This housing covers a vacuum robot's sweeping brush, 64 mm in diameter and 306 long, and floats through 9 degrees on 5 mm pins at y = ±120. From the pin axis, the brush axis is 76 mm back and 19.5 down; above it a hose cuff of 37 mm bore starts 51 mm up, and two springs, 13 mm wide, press down at y = ±60. A steel drive plate seats at y = −161 with M4 screws ±28 and ±22 mm beside the brush axis, 5.5 and 30.5 above it, and needs a free circle of 40 mm round that axis; at the left a fixed 12 mm bearing neck enters from below, its strap on M3 screws 48 mm apart at y = 193.8. The head works 3 degrees above its lowest position, needs rubber seals front and rear, must ride over 8 mm sills and may be pulled with 230 N; 3,000 yearly. Its swing ends below on the rear wall of a nose cover, whose top is 9 mm under the pin axis and 32 to 35 behind it, and above on screw heads inside the springs, 41.8 mm over that axis. The rear seal, a blade 1.5 mm thick, is held from behind by a steel strip on four 2.9 mm tapping screws at y = ±45 and ±135, 21 mm under the pin axis. The strap's screws go into melted-in inserts, 4 mm wide and 6 long.

A duct, a drive seat and pivots in one shell call for an injection moulding, and ABS takes the knocks. The shell's walls are 3 mm with a degree of draft; those at the ends of the brush grow from about 2 mm at the floor to 3 under the roof, with half a degree, and the spigot's is 2.25 mm. The shell is 76 mm wide at its mouth, which leaves 2.8 mm before and behind the bristles, but 1.1 mm at the four ribs that take the rear seal's screws.

An oval mouth in the roof, about 101 by 52 mm, narrows to a round spigot 37.5 mm wide, over which the cuff stretches. Two arms about 4 mm thick reach forward to the pins. If only the left skid catches, 44 mm outside its arm, that arm takes 230 × (164 + 120) / 240 = 272 N, and its pin presses on 5 × 3.8 mm with 14 MPa.

The right end is flat, so the drive plate seats squarely; a slide in the mould forms it. At the left a slot open below lets the bearing neck drop out with the brush. The walls at both ends of the brush run down into ramped skids, 2 mm above the floor at work, which lift the head over sills.

Studs on the roof centre the springs and end the upward swing. Pads in gaps of the rear seal limit its squeeze. The pivot holes and the four holes for the rear seal's screws are drilled after moulding.

The part in build123d (millimetres):

```python
"""Head housing, drawn at its lowest position.

X points forward, Y left and Z up; the pin axis lies at x = 190, z = 46.
"""

import math
from build123d import *

WALL = 3
DRAFT = 1
NOSE_TOP = 37
CLEAR = {3: 3.4, 4: 4.5, 5: 5.5, 6: 6.6}
SMALL_PILOT = 2.3
BRUSH_X = 114
BRUSH_Z = 26.5
JOURNAL_D = 10
HEAD_Z, HEAD_TOP, HEAD_W, HEAD_Y, PARTITION_Y = 20.5, 69, 76, 199, 164.2
HEAD_PIVOT_X, HEAD_PIVOT_Z, HEAD_PIVOT_HOLE, HEAD_ARM_Y = 190, 46, 5.1, 120
HEAD_RIDE = 3
SKID_GAP = 2
HEAD_SPRING_Y, STRAP_Y, STRAP_PITCH = 60, 193.8, 48
FUNNEL, FUNNEL_TOP, SPIGOT_TOP = (28.5, 54), 96, 122  # half axes of its mouth in the roof
CAP_NECK = 12
BRUSH_MOTOR_Y = -161
DRIVE_SCREWS = [(BRUSH_X + s * x, z) for x, z in ((28, 32), (22, 57)) for s in (1, -1)]  # x, z
UNIT_FLANGE = 40
BLADE_TIP_X = 96
BLADE_T = 1.5
BLADE_SQUEEZE = 0.3
STRIP_H = 8
STRIP_YS = (-135, -45, 45, 135)
HOSE_BORE = 38
X, Y, Z = Vector(1, 0, 0), Vector(0, 1, 0), Vector(0, 0, 1)
SIDES = (1, -1)
sin, cos, tan = (lambda a, f=f: f(math.radians(a)) for f in (math.sin, math.cos, math.tan))


def span(x0, x1, y0, y1, z0, z1):
    """A block between two faces on each axis."""
    return Solid.make_box(abs(x1 - x0), abs(y1 - y0), abs(z1 - z0), Plane((min(x0, x1), min(y0, y1), min(z0, z1))))


def rod(point, way, d, length, draft=0):
    """A cylinder from a point; with draft it widens on its way."""
    plane = Plane(point, z_dir=way)
    return Solid.make_cone(d / 2, d / 2 + length * tan(draft), length, plane) if draft else Solid.make_cylinder(d / 2, length, plane)


def outline(points, plane=Plane.XY):
    """A polygon; a third number rounds that corner."""
    with BuildSketch(plane) as sketch:
        Polygon(*[p[:2] for p in points], align=None)
        for x, y, r in (p for p in points if len(p) == 3):
            fillet(sketch.vertices().sort_by_distance((x, y))[0], r)
    return sketch.sketch


def across(axis, at):
    """The plane square to X (its points are y, z), Y (x, z) or Z (x, y), and the way of that axis."""
    return {"X": (Plane.YZ.offset(at), X), "Y": (Plane.XZ.offset(-at), Y), "Z": (Plane.XY.offset(at), Z)}[axis]


def prism(points, axis, start, end):
    """An outline drawn out along an axis."""
    plane, way = across(axis, start)
    return Solid.extrude(outline(points, plane).face(), way * (end - start))


def bores(points, way, d, reach=4):
    """Holes through a thin wall."""
    return [rod(Vector(p) - way * reach, way, d, 2 * reach) for p in points]


def drafted(place, length, width, r, height, draft=DRAFT):
    """A rounded block on a place, which widens with its height."""
    grow = height * tan(draft)
    with BuildPart() as block:
        for z, g in ((0, 0), (height, grow)):
            with BuildSketch(Plane(place).offset(z)):
                RectangleRounded(length + 2 * g, width + 2 * g, r + g) if r else Rectangle(length + 2 * g, width + 2 * g)
        loft(ruled=True)
    return block.solid()


HEAD_BACK_X, HEAD_FRONT_X = BRUSH_X - HEAD_W / 2, BRUSH_X + HEAD_W / 2
STRAP_SCREWS = [(BRUSH_X + s * STRAP_PITCH / 2, STRAP_Y) for s in SIDES]
STRIP_X, STRIP_Z = HEAD_BACK_X - BLADE_T + BLADE_SQUEEZE, HEAD_Z + STRIP_H / 2 + 0.5
BRUSH = (BRUSH_X, BRUSH_Z)
STOP_TOP = 75.5


def floor_z(x):
    """A level floor, as the head meets it at work."""
    return HEAD_PIVOT_Z - (HEAD_PIVOT_Z + (HEAD_PIVOT_X - x) * sin(HEAD_RIDE)) / cos(HEAD_RIDE)


SKID = [(HEAD_BACK_X, HEAD_Z), *[(x, floor_z(x) + SKID_GAP) for x in (BLADE_TIP_X - 2, BRUSH_X + 20)], (HEAD_FRONT_X - 0.5, 9), (HEAD_FRONT_X, HEAD_Z)]
SKID_Z, SKID_T = SKID[1][1] - 1, 2


def head_body(d):
    with BuildPart() as body:
        add(drafted(Pos(BRUSH_X, 0, HEAD_Z - d), HEAD_W - 2 * d, 2 * (HEAD_Y - d), 0, HEAD_TOP - HEAD_Z, -DRAFT))
        fillet(body.edges().group_by(Axis.Z)[-1], 5 - d)
        split(bisect_by=Plane.XZ.offset(-BRUSH_MOTOR_Y), keep=Keep.BOTTOM)
    return body.solid()


def drive_wall_y(z):
    """The inner face of the right end wall; its outer face is flat for the drive plate."""
    return BRUSH_MOTOR_Y + SKID_T + (z - SKID_Z) * tan(0.55)


def head_walls():
    """They close the ends of the brush chamber."""
    right = prism([(BRUSH_MOTOR_Y, SKID_Z), (drive_wall_y(SKID_Z), SKID_Z), (drive_wall_y(HEAD_TOP), HEAD_TOP), (BRUSH_MOTOR_Y, HEAD_TOP)], "X", BRUSH_X - 45, BRUSH_X + 45)
    left = drafted(Pos(BRUSH_X, PARTITION_Y, SKID_Z), 90, SKID_T - 0.2, 0, HEAD_TOP - SKID_Z, 0.5)
    return [right, left.cut(journal_slot(PARTITION_Y - 3, PARTITION_Y + 3, JOURNAL_D + 2))]


def drive_wall_holes():
    return [rod((x, BRUSH_MOTOR_Y - 1, z), Y, d, 5) for (x, z), d in [(BRUSH, UNIT_FLANGE), *[(p, CLEAR[4]) for p in DRIVE_SCREWS]]]


def funnel(d):
    """From a wide mouth in the roof to the hose's spigot."""
    neck = HOSE_BORE - 0.5 - 2 * d
    with BuildPart() as body:
        with BuildSketch(Plane((BRUSH_X, 0, HEAD_TOP - WALL - 1), Y, Z)):
            Ellipse(FUNNEL[1] - 1.5 * d, FUNNEL[0] - 1.2 * d)
        with BuildSketch(Plane((BRUSH_X, 0, FUNNEL_TOP), Y, Z)):
            Circle(neck / 2 + (SPIGOT_TOP - FUNNEL_TOP) * tan(0.5))
        with BuildSketch(Plane((BRUSH_X, 0, SPIGOT_TOP), Y, Z)):
            Circle(neck / 2)
        loft(ruled=True)
    return body.solid()


def head_arm_blades():
    return [drafted(Pos(175, s * HEAD_ARM_Y, HEAD_Z), 80, 4.2, 0, 50, -0.5) for s in SIDES]


def head_arms():
    """They rest on the nose cover's rear wall when the head is down."""
    side = prism([(HEAD_FRONT_X - 2, HEAD_Z), (HEAD_FRONT_X + 1.7, HEAD_Z), (HEAD_FRONT_X + 2, NOSE_TOP), (HEAD_PIVOT_X + 9, NOSE_TOP), (HEAD_PIVOT_X + 8.5, HEAD_PIVOT_Z + 9, 8), (HEAD_FRONT_X - 2.5, HEAD_TOP - 6)], "Y", -200, 200)
    return [side & blade for blade in head_arm_blades()]


def journal_slot(y0, y1, d):
    return prism([(BRUSH_X - d / 2 - 0.5, -10), (BRUSH_X + d / 2 + 0.5, -10), (BRUSH_X + d / 2, BRUSH_Z), (BRUSH_X - d / 2, BRUSH_Z)], "Y", y0, y1).fuse(rod((BRUSH_X, min(y0, y1), BRUSH_Z), Y, d, abs(y1 - y0)))


def head_room():
    """The inside of the housing: the brush chamber, and left of it the idle bearing's bay."""
    with BuildPart() as room:
        add(head_body(WALL))
        add(head_walls(), mode=Mode.SUBTRACT)
        add([drafted(Pos(HEAD_BACK_X + WALL, y, HEAD_Z), 3.6, 5.4, 0, 50, 0.5) for y in STRIP_YS], mode=Mode.SUBTRACT)  # ribs for the blade's screws
        add([rod((x, y, HEAD_Z), Z, 7.4, 50, 0.5) for x, y in STRAP_SCREWS], mode=Mode.SUBTRACT)
        add(funnel(2.25))
        add([rod((BRUSH_X, s * HEAD_SPRING_Y, STOP_TOP - 2.5), -Z, 5, 12, DRAFT) for s in SIDES])
        add(journal_slot(HEAD_Y - 6, HEAD_Y + 0.5, CAP_NECK + 0.1))
    return room.part


def head_pivot_holes():
    return bores([(HEAD_PIVOT_X, s * HEAD_ARM_Y, HEAD_PIVOT_Z) for s in SIDES], Y, HEAD_PIVOT_HOLE)


def insert_holes():
    return [rod((x, y, HEAD_Z), Z, 4.05, 44, -0.5) for x, y in STRAP_SCREWS]


def head_moulding():
    with BuildPart() as housing:
        add([head_body(0), *head_arms(), funnel(0)])
        add([wall & prism(SKID, "Y", -200, 200) for wall in head_walls()])  # ramped skids; they take over if the bristles bend or wear
        add([rod((BRUSH_X, s * HEAD_SPRING_Y, STOP_TOP), -Z, 10, 8, DRAFT) for s in SIDES])  # spring guides, which also end the float
        add([span(STRIP_X, HEAD_BACK_X + 1, y - 3, y + 3, HEAD_Z, HEAD_Z + STRIP_H + 1) for y in STRIP_YS])  # pads that limit the blade's squeeze
        add(head_room(), mode=Mode.SUBTRACT)
        add(drive_wall_holes() + insert_holes(), mode=Mode.SUBTRACT)
    return housing.part


with BuildPart() as housing:
    add(head_moulding())
    add(head_pivot_holes() + bores([(HEAD_BACK_X + 2, y, STRIP_Z) for y in STRIP_YS], X, SMALL_PILOT), mode=Mode.SUBTRACT)

result = housing.part
```
